A robot's cable harness climbs the outside of its lower arm, and this part holds it there and keeps it from chafing on the casting as it bows sideways with the elbow's motion. Datum is the pair of bosses that it sits on: M6 threads 90 mm apart across the arm, standing 3 mm proud of a face about 204 mm wide. The harness, up to 52 mm thick, is held 80 mm below them by a 40 mm saddle clamp with two M5 screws 62 mm apart, whose nuts and ends need 9 mm behind the part. It works in dust and coolant mist, and 1000 are needed a year.

The clamp's nuts need room behind, yet the bosses stand only 3 mm off the arm. Spacers would solve it with loose pieces. I fold the depth into the sheet instead: four bends of 35° press a flat dent across the middle, which sits on the bosses, and the panels above and below stand 10.5 mm further out. The 9 mm screw ends clear with some to spare.

The plate is 170 mm wide, within the arm's width. That leaves 59 mm of smooth backing on each side of a 52 mm harness that stands in the middle. It also runs on above the screws, where the harness starts to bow.

3 mm S355 is stiff enough: a pull of 100 N square to the plate at the clamp, 80 mm from the screws, bends it by 0.4 mm, even if only the 90 mm between the screws carry it. The bends run right across, so they stiffen the plate from side to side, but not against this pull. It is laser-cut, bent and tumbled, so no sharp edge meets the sleeve, then powder-coated all over. The corners are rounded to 4 mm.

The part in CadQuery (millimetres):

```python
"""High guide. The origin is the middle of its top edge, on the back of the upper panel; x runs down the arm, z away from it. Once folded, the screws stand at x = 101.3 and the bosses' tops at z = -10.5."""

import math
import cadquery as cq

CLEAR = {3: 3.4, 4: 4.5, 5: 5.5, 6: 6.6, 8: 9, 10: 11, 12: 13.5, 16: 17.5, 20: 22}

K_FACTOR = 0.38
SHEET = 3
SADDLE_BORE = 40
SADDLE_EARS = 22
GUIDE_WIDE, GUIDE_SCREWS = 170, 90

# The flat blank: its length, the first two bend lines, the screws in its middle and the saddle
LENGTH, BENDS, ANGLE = 208, (66, 84), 35
SCREWS_X, SADDLE_X = 104, 187
CORNER = 4


def polar(radius, angle):
    return radius * math.cos(math.radians(angle)), radius * math.sin(math.radians(angle))


# The inner bend radius is one thickness
inner, outer = SHEET, 2 * SHEET
allowance = math.radians(ANGLE) * SHEET * (1 + K_FACTOR)
slope = BENDS[1] - BENDS[0] - allowance

# Centres of the bend down and of the bend back to level
x1, z1 = BENDS[0] - allowance / 2, -inner
across, along = polar(inner + outer, 90 - ANGLE), polar(slope, -ANGLE)
x2, z2 = x1 + across[0] + along[0], z1 + across[1] + along[1]
middle = x2 + SCREWS_X - BENDS[1] - allowance / 2


def on_first(radius, angle):
    u, v = polar(radius, angle)
    return x1 + u, z1 + v


def on_second(radius, angle):
    u, v = polar(radius, angle)
    return x2 + u, z2 + v


# Half of the folded sheet, from the top edge to the screws
half = (
    cq.Workplane("XZ")
    .moveTo(0, 0)
    .lineTo(x1, 0)
    .threePointArc(on_first(inner, 90 - ANGLE / 2), on_first(inner, 90 - ANGLE))
    .lineTo(*on_second(outer, 270 - ANGLE))
    .threePointArc(on_second(outer, 270 - ANGLE / 2), on_second(outer, 270))
    .lineTo(middle, z2 - outer)
    .lineTo(middle, z2 - inner)
    .lineTo(*on_second(inner, 270))
    .threePointArc(on_second(inner, 270 - ANGLE / 2), on_second(inner, 270 - ANGLE))
    .lineTo(*on_first(outer, 90 - ANGLE))
    .threePointArc(on_first(outer, 90 - ANGLE / 2), on_first(outer, 90))
    .lineTo(0, SHEET)
    .close()
    .extrude(GUIDE_WIDE / 2, both=True)
    .edges("|Z").edges("<X")
    .fillet(CORNER)
)

saddle_x = 2 * middle - (LENGTH - SADDLE_X)
saddle_y = (SADDLE_BORE + SADDLE_EARS) / 2

result = (
    half.mirror("YZ", (middle, 0, 0), union=True)
    .copyWorkplane(cq.Workplane("XY", origin=(0, 0, SHEET)))
    .pushPoints([(middle, -GUIDE_SCREWS / 2), (middle, GUIDE_SCREWS / 2)])
    .hole(CLEAR[6])
    .copyWorkplane(cq.Workplane("XY", origin=(0, 0, SHEET)))
    .pushPoints([(saddle_x, -saddle_y), (saddle_x, saddle_y)])
    .hole(CLEAR[5])
)
```
